A plate is wanted to close the latch of a server front cover from behind and take the latch's load; 30,000 a year, indoors.

Use x from the cover's left end, y from its mid-line, and the plate's seat as zero depth, in millimetres. Two M3 screws hold it at x 8, y ±14.7. Two ribs, at y ±11.6 from x 17.6 to 22.5, end level with its seat and carry it there. The screws' heads are 1.65 high, and plate and heads together have 3.3 behind the seat. A plastic slider, 11 wide, runs along the mid-line 0.2 in front of the seat. It leaves through a notch 11.8 wide in the end wall, which lies between x 0.3 and 2.1. Side rails are 36.8 apart. A lock screw that needs a driver begins at x 26.7.

When somebody pulls at the locked cover, the slider presses rearward on the plate with 112 N, close to the end wall. The slider must run smoothly on it thousands of times.

With 3.3 mm for plate and heads, the plate can be 1.65 mm thick at most, so I use 1.6 mm galvanised DX51D strip. It is pierced, blanked and then tumbled, because a burr would score the slider.

A tongue 10.5 mm wide reaches into the wall's notch, to x 0.5. It supports the slider close to where the load enters and fills the notch behind it. At the tongue's root, the stress is 112 × 2.5/(10.5 × 1.6²/6) = 63 MPa. Between the screws, the plate works harder: 112 × 29.4/4 over 19 × 1.6²/6 is about 100 MPa. The load also enters 7.5 mm ahead of the screws, so the plate levers over them against the ribs, and the screws together hold 112 × 21.5/14 = 172 N. That bends the plate the other way, by 112 × 7.5 over (36.2 - 2 × 3.4) × 1.6²/6, or 67 MPa. The two add up to about 170 MPa, which is below a soft steel's yield of some 200 MPa, but not by much.

The body is 36.2 mm wide, 0.3 mm clear of each rail, and ends at x 22, clear of the lock's screw. Holes of 3.4 mm clear the screws, and all outer corners are rounded to 1 mm.

The model, in FreeCAD:

```python
"""Latch cover. Origin: between its screws (the brief's x 8), on its rear face; its seat is at z = 1.6. The tongue fills the notch behind the slider"""

import FreeCAD as App
import Part
from FreeCAD import Vector

PLAY = 0.25
NOSE_W = 11
COVER_T, COVER_W, COVER_X, COVER_END, TONGUE_X, COVER_R = 1.6, 36.2, 3, 22, 0.5, 1
SCREW_HOLE = 3.4
COVER_SCREW_X, COVER_SCREW_Y = 8, 14.7


def both_sides(x, y):
    return [Vector(x, y, 0), Vector(x, -y, 0)]


tongue_w = NOSE_W - 2 * PLAY
tongue = Part.makeBox(
    COVER_SCREW_X, tongue_w, COVER_T,
    Vector(TONGUE_X - COVER_SCREW_X, -tongue_w / 2, 0),
)

cover = Part.makeBox(
    COVER_END - COVER_X, COVER_W, COVER_T,
    Vector(COVER_X - COVER_SCREW_X, -COVER_W / 2, 0),
)
cover = cover.fuse(tongue).removeSplitter()
upright = [e for e in cover.Edges if e.BoundBox.ZLength > COVER_T / 2]
cover = cover.makeFillet(COVER_R, upright)

for position in both_sides(0, COVER_SCREW_Y):
    cover = cover.cut(Part.makeCylinder(SCREW_HOLE / 2, COVER_T, position))

result = cover
Part.show(result)
```
